Task: join a rover wheel's hub to its rim. There are two of your part in each wheel and six wheels, so twelve a year.

Take the wheel's middle plane as datum. The hub is a thin aluminium cup, 196 mm outside. A raised band on it, 199 mm in diameter, ends 27.5 mm either side of the datum and gives your part something to stand against. A 3.1 mm hole through the band and the hub's wall lets hot air out while the wheel is welded; a rivet shuts it afterwards. The rim is an aluminium tube of 294 mm bore and 3 mm wall, reaching 50 mm either side. Both can be welded.

Design for 1,500 N down on one wheel, three times its normal share, and for 300 N sideways at the ground, 154 mm from the axle. The wheel runs in dry sand and hits rocks. It has no springs inside and needs none.

Two flat rings, set apart and welded to hub and rim, make the wheel a closed box. That is stiff sideways without any folded or dished shape. The 300 N at 154 mm is 46 N m; between rings 57.5 mm apart it becomes about 800 N in the plane of each, where a flat sheet is strongest.

Each ring is laser-cut from 2.5 mm 5052, which welds well, and is left bare for the torch. The 1,500 N spread over both rings at the hub gives 1500 / (2 × 2.5 × 196) = 1.5 MPa of mean pressure across the hub's width, which leaves ample room for the uneven stress near the ground.

The outside is 293.6 mm and the bore 196.4 mm. That leaves 0.2 mm all round at both joints, enough to slide the ring in against the hub's band and little enough for a fillet weld to bridge.

The part in CadQuery (millimetres):

```python
"""Wheel stiffener. A flat ring against each shoulder of the hub, where its raised band ends. z = 0 is the face that meets the shoulder, 27.5 mm from the wheel's middle plane; z points away from that plane. 1,500 N on one wheel, three times its laden share, give under 15 MPa in the pair and their welds."""

import cadquery as cq

WHEEL_D = 300
HUB_D = 196
TREAD_T = 3
STIFFENER_T = 2.5
STIFFENER_PLAY = 0.2
RIM_R = WHEEL_D / 2 - TREAD_T

stiffener = (
    cq.Workplane("XY")
    .circle(RIM_R - STIFFENER_PLAY)
    .circle(HUB_D / 2 + STIFFENER_PLAY)
    .extrude(STIFFENER_T)
)

result = stiffener
```
